Design the pinion that drives a servo's output gear, the most heavily loaded mesh in the train. It turns with an aluminium wheel fixed above its teeth.

Let z 0 be the wheel's underside. The wheel is 3.2 mm thick with a 4.00 mm bore. The output gear is hardened steel: 42 teeth, module 0.4, 20 degrees, shift -0.4, from z -3.8 to -0.3 mm, at 11.0 mm centres. At assembly it is already in place, and the pinion is lowered onto a fixed 1.99 mm hardened pin and then into its teeth. Another gear turns below, with its top at z -3.85 mm. A fixed bush begins at z 3.5 mm.

Stalled, it passes 0.38 N m; free, it turns at 260 rpm. It runs in grease up to 60 °C. The yearly need is 50,000.

Tooth force is 0.38 / 0.0026 = 146 N, friction included, over 3.5 mm of face. Steel on steel at these radii gives about 1,500 MPa on the flanks, so the surface must be hard and the core tough: 16MnCr5, hobbed and case-hardened.

The centres call for 13 teeth, shifted out by 0.4 module against undercut. They are 3.8 mm long, to just clear of the gear below.

The spigot is ground to 4.03 mm, 0.03 mm tight in the wheel. The fit is estimated to hold 0.67 N m at its loosest when warm. The spigot is 3.4 mm long and stands 0.2 mm above the wheel, so steel meets the bush.

I ream the bore to 2.02 mm, over size for what the quench moves. Because the pinion must find first the pin and then the teeth, its toothed end has a 60 degree mouth in the bore and a 0.3 mm chamfer across the tooth tips.

The model, in build123d:

```python
"""Third pinion, drawn upside down: z = 0 is the wheel's underside, the teeth stand above it and the spigot points down."""

from math import acos, cos, pi, radians, sin, tan
from typing import NamedTuple
from build123d import *

class Gear(NamedTuple):
    module: float
    teeth: int
    shift: float
    backlash: float
    z: float  # underside of the teeth, as a height in the servo's case
    face: float

    @property
    def pitch_d(self):
        return self.module * self.teeth

    @property
    def tip_d(self):
        return self.module * (self.teeth + 2 + 2 * self.shift)

    @property
    def root_d(self):
        return self.module * (self.teeth - 2.5 + 2 * self.shift)

    @property
    def top(self):
        return self.z + self.face


PRESSURE_ANGLE, SHIFT = 20, 0.4
PINION_LASH = 0.01
WHEEL_LASH = 0.04
FINE, COARSE = 0.3, 0.4
PINION_2 = Gear(FINE, 12, SHIFT, PINION_LASH, 31.1, 3.7)
WHEEL_3 = Gear(FINE, 48, -SHIFT, WHEEL_LASH, 31.4, 3.2)
PINION_3 = Gear(COARSE, 13, SHIFT, PINION_LASH, 27.6, 3.8)
BORE_D = 2
HARD_BORE_D = BORE_D + 0.02  # reamed over size, for what the quench moves
SPIGOT_3_PRESS = 0.03
LEAD = 0.15
PIN_LEAD = 0.3
MOUTH_ANGLE = 60
MOUTH = 2 * PIN_LEAD * tan(radians(MOUTH_ANGLE / 2))  # a pin's bore is so much wider where the pin enters
SPIGOT_3_D = 4
DOWN = (Align.CENTER, Align.CENTER, Align.MAX)


def polar(radius, angle):
    return radius * cos(angle), radius * sin(angle)


def bottom_edges(builder):
    return builder.faces().sort_by(Axis.Z)[0].outer_wire().edges()


def gear_outline(gear):
    """Involute teeth, the first on +x."""
    alpha = radians(PRESSURE_ANGLE)
    base, root, tip = gear.pitch_d / 2 * cos(alpha), gear.root_d / 2, gear.tip_d / 2
    foot = max(base, root)
    thickness = gear.module * (pi / 2 + 2 * gear.shift * tan(alpha)) - gear.backlash

    def half(radius):
        roll = acos(base / radius)
        return thickness / gear.pitch_d + tan(alpha) - alpha - tan(roll) + roll

    with BuildSketch() as tooth:
        with BuildLine():
            for side in (-1, 1):
                ThreePointArc(*[polar(r, side * half(r)) for r in (foot, (foot + tip) / 2, tip)])
                Line(*[polar(r, side * half(foot)) for r in (root - gear.module, foot)])
            ThreePointArc(*[polar(tip, side * half(tip)) for side in (-1, 0, 1)])
            Line(*[polar(root - gear.module, side * half(foot)) for side in (-1, 1)])
        make_face()
    with BuildSketch() as outline:
        Circle(root)
        with PolarLocations(0, gear.teeth):
            add(tooth.sketch)
    return outline.sketch


SPIGOT_3_L = PINION_2.top - WHEEL_3.z
SEAT_3_D = SPIGOT_3_D + SPIGOT_3_PRESS
gear = PINION_3
bore = HARD_BORE_D
seat_d = SEAT_3_D
spigot_l = SPIGOT_3_L
teeth_first = True

with BuildPart() as part:
    extrude(gear_outline(gear), amount=gear.face)
    if teeth_first:
        with Locations((0, 0, gear.face)):
            Cone(gear.tip_d / 2 - PIN_LEAD + gear.face, gear.tip_d / 2 - PIN_LEAD, gear.face, align=DOWN, mode=Mode.INTERSECT)
    Cylinder(seat_d / 2, spigot_l, align=DOWN)
    chamfer(bottom_edges(part), LEAD)
    with Locations(Plane.XY.offset(gear.face) if teeth_first else Plane.XY.offset(-spigot_l).reverse()):
        CounterSinkHole(bore / 2, (bore + MOUTH) / 2, counter_sink_angle=MOUTH_ANGLE)

result = part.part
```
